- Middle body of a pneumatic gripper: forms two cylinders and houses a pinion between two racks. 3,000 a year.
- Datum: mid-length X, centre plane Y, underside of the end plates Z. End plates (76 x 52 mm) meet it at X = ±23; only they may touch the flange at Z = 52.
- Pistons for 25 mm bores at Y ±17, Z 16.5, sealed at the plates by 26 x 1.5 O-rings.
- Racks, 12 mm, sliding at Y ±16, Z 39.5.
- Pinion: 25.75 mm across tips, underside at Z 34. Its 8.01 mm axle starts at Z 31.
- Cover: 26.96 mm, from Z 46.6 to 49.1, under a DIN 472 circlip.
- Plate screws: M6 at Y ±31, Z 39.5; M5 at Y 0, Z 8. Dowels, 4 mm, at Y ±32, Z 5.
- Air passes lengthwise at Y 0, Z 28.5 and 22, with 3 x 1 O-rings.
- Magnetic switches on both sides: T type at Z 21, round 4 mm at Z 12.
- 8 bar, -10 to 60 °C.

Switch slots and rack ways run the full length, so they belong in an extruded section. At 46 mm each, 3,000 housings use about 138 m of profile a year before saw cuts. I choose 6063-T6. The cylinder bores are machined, honed and anodised as running surfaces.

The wall under a bore is 3.3 mm, and behind the T-slot it is hardly more. At 8 bar that gives a hoop stress of 0.8 x 12.5 / 3.3 = 3 MPa, and 9 MPa in the 1.3 mm outside the O-ring seats, so the slots can sit close to the piston magnets. Each bore opens with a 29 mm O-ring seat, then a 0.4 x 0.7 mm lead that lets the piston seal enter.

The 26 mm pinion pocket stops at Z 34, 5 mm above the bores. Its 3 mm deep axle seat leaves 1.25 mm over the upper air duct. A 27 mm recess above gives the cover a shoulder. The top lies at 51.7 mm, 0.3 mm below the plates, so it stays off the flange.

The part in build123d (millimetres):

```python
"""Housing."""

import math
from build123d import *

BORE = 25
EDGE = 0.2  # broken edges
CORNER_R = 0.4  # corners of the outlines
LEAD = 0.3  # lead-in of seats and threads
DRILL_POINT = 140
CORE = {5: 4.2, 6: 5, 8: 6.8, 10: 9, 12: 10.2}  # tap drills
BODY_W, BODY_H, BODY_FLAT, SHOULDER_R = 76, 52, 67, 30
HOUSING_L = 46
SET_BACK, HOUSING_Z0 = 0.3, 0.7  # the housing stands back from the plates
HOUSING_W, HOUSING_TOP = BODY_W - 2 * SET_BACK, BODY_H - SET_BACK
RACK_Y, RACK_Z = 16, 39.5
PISTON_Y, PISTON_Z = 17, 16.5
RACK_WAY_D = 12.8
BORE_LEAD = (0.4, 0.7)  # across and along, for the piston seal
SLOT_Y = 32.8
T_SLOT_Z = 21
T_MOUTH = 5.4
T_WIDE = 6.5
T_LIP = 1
C_SLOT_Z = 12
C_MOUTH = 3.2
C_D = 4.3
C_Y = 35.2
TIE_Y = 31
TIE_TAP = 12
TIE_DRILL = 15
KEEL_Z = 8
KEEL_TAP, KEEL_DRILL = 10.5, 13
DOWEL_Y = 32
DOWEL_Z = 5
DOWEL_IN = 6
DOWEL_TIGHT = 3.98
REAM_STOCK, REAM_ROOM = 0.2, 1  # a reamed hole is drilled so much smaller and deeper
PORT_Z = 30
UPPER_Z = 28.5
DUCT_D, DUCT_Z = 2.5, (UPPER_Z, 22)  # opening and closing ducts along the housing
BORE_RING_SEAT = (29, 1.15)
DUCT_RING_SEAT = (5.1, 0.8)
PINION_W = 11
AXLE_Z = 31
AXLE_FIT = 8.02
POCKET_D = 26
POCKET_Z = RACK_Z - PINION_W / 2
RECESS_D = 27
COVER_Z = 49.1
COVER_T = 2.5
CLIP_GROOVE_D = 28.4
CLIP_GROOVE_W = 1.3
SIDES = (1, -1)
BASE = (Align.CENTER, Align.CENTER, Align.MIN)
BORES = [(s * PISTON_Y, PISTON_Z) for s in SIDES]
TIES = [(s * TIE_Y, RACK_Z) for s in SIDES]
DOWELS = [(s * DOWEL_Y, DOWEL_Z) for s in SIDES]
DUCTS = [(0, z) for z in DUCT_Z]


def on_end(x, way, spots):
    """Places at (y, z) on a face across X that looks along way."""
    return Locations(*[Plane((x, y, z), x_dir=(0, 1, 0), z_dir=(way, 0, 0)) for y, z in spots])


def led_in(d, depth, lead=LEAD):
    """A hole with a 45 degree lead-in."""
    Hole(d / 2, depth)
    Cone(d / 2, d / 2 + lead, lead, align=(Align.CENTER, Align.CENTER, Align.MAX), mode=Mode.SUBTRACT)


def drilled(d, depth):
    """A blind hole that ends in the drill's point."""
    Hole(d / 2, depth)
    with Locations(Plane.XY.offset(-depth).reverse()):
        Cone(d / 2, 0, d / 2 / math.tan(math.radians(DRILL_POINT / 2)), align=BASE, mode=Mode.SUBTRACT)


def tapped(d, depth, core_depth, lead=LEAD):
    """A blind thread and its core hole."""
    led_in(d, depth, lead)
    drilled(CORE[d], core_depth)


def reamed(d, depth):
    """A blind reamed hole and the drilled room below it."""
    led_in(d, depth)
    drilled(round(d - REAM_STOCK, 1), depth + REAM_ROOM)


def shouldered(width, flat, z0, z1):
    """The housing's outline: upright sides that curve in to a flat top."""
    drop = math.sqrt(SHOULDER_R**2 - (SHOULDER_R - (width - flat) / 2) ** 2)
    with BuildSketch() as outline:
        with BuildLine():
            Polyline((0, z0), (width / 2, z0), (width / 2, z1 - drop))
            RadiusArc((width / 2, z1 - drop), (flat / 2, z1), -SHOULDER_R)
            Line((flat / 2, z1), (0, z1))
            mirror(about=Plane.YZ)
        make_face()
        fillet([v for v in outline.vertices() if abs(v.X) > 1 and abs(v.Y - z1 + drop) > 1], CORNER_R)
    return outline.sketch


def housing_section(bore):
    """The extruded section, with cylinder bores of that diameter."""
    outline = shouldered(HOUSING_W, BODY_FLAT - 2 * SET_BACK, HOUSING_Z0, HOUSING_TOP)
    room = HOUSING_W / 2 - T_LIP - SLOT_Y
    with BuildSketch() as section:
        add(outline)
        for s in SIDES:
            with Locations((s * (SLOT_Y + room / 2), T_SLOT_Z)):
                RectangleRounded(room, T_WIDE, CORNER_R, mode=Mode.SUBTRACT)
            with Locations((s * HOUSING_W / 2, T_SLOT_Z)):
                Rectangle(2 * room, T_MOUTH, mode=Mode.SUBTRACT)
            with Locations((s * C_Y, C_SLOT_Z)):
                Circle(C_D / 2, mode=Mode.SUBTRACT)
            with Locations((s * HOUSING_W / 2, C_SLOT_Z)):
                Rectangle(HOUSING_W - 2 * C_Y, C_MOUTH, mode=Mode.SUBTRACT)
            with Locations((s * RACK_Y, RACK_Z)):
                Circle(RACK_WAY_D / 2, mode=Mode.SUBTRACT)
        with Locations(*BORES):
            Circle(bore / 2, mode=Mode.SUBTRACT)
        lips = [v for v in section.vertices() if abs(v.X) > HOUSING_W / 2 - EDGE and DOWEL_Z < v.Y < PORT_Z]
        fillet(lips, CORNER_R)
    return section.sketch


with BuildPart() as housing:
    extrude(Plane.YZ * housing_section(BORE), HOUSING_L / 2, both=True)
    for s in SIDES:
        end = s * HOUSING_L / 2
        with on_end(end, s, BORES):
            Hole(BORE_RING_SEAT[0] / 2, BORE_RING_SEAT[1])
        with on_end(end - s * (BORE_RING_SEAT[1] + BORE_LEAD[1]), s, BORES):
            Cone(BORE / 2, BORE / 2 + BORE_LEAD[0], BORE_LEAD[1], align=BASE, mode=Mode.SUBTRACT)
        with on_end(end, s, DUCTS):
            CounterBoreHole(DUCT_D / 2, DUCT_RING_SEAT[0] / 2, DUCT_RING_SEAT[1], HOUSING_L / 2)
        with on_end(end, s, TIES):
            tapped(6, TIE_TAP, TIE_DRILL)
        with on_end(end, s, [(0, KEEL_Z)]):
            tapped(5, KEEL_TAP, KEEL_DRILL)
        with on_end(end, s, DOWELS):
            reamed(DOWEL_TIGHT, DOWEL_IN)
    # Cover recess, pinion pocket, circlip groove and axle seat
    with Locations((0, 0, HOUSING_TOP)):
        led_in(RECESS_D, HOUSING_TOP - COVER_Z + COVER_T, EDGE)
        Hole(POCKET_D / 2, HOUSING_TOP - POCKET_Z)
    with Locations((0, 0, COVER_Z)):
        Cylinder(CLIP_GROOVE_D / 2, CLIP_GROOVE_W, align=BASE, mode=Mode.SUBTRACT)
    with Locations((0, 0, POCKET_Z)):
        led_in(AXLE_FIT, POCKET_Z - AXLE_Z)

result = housing.part
```
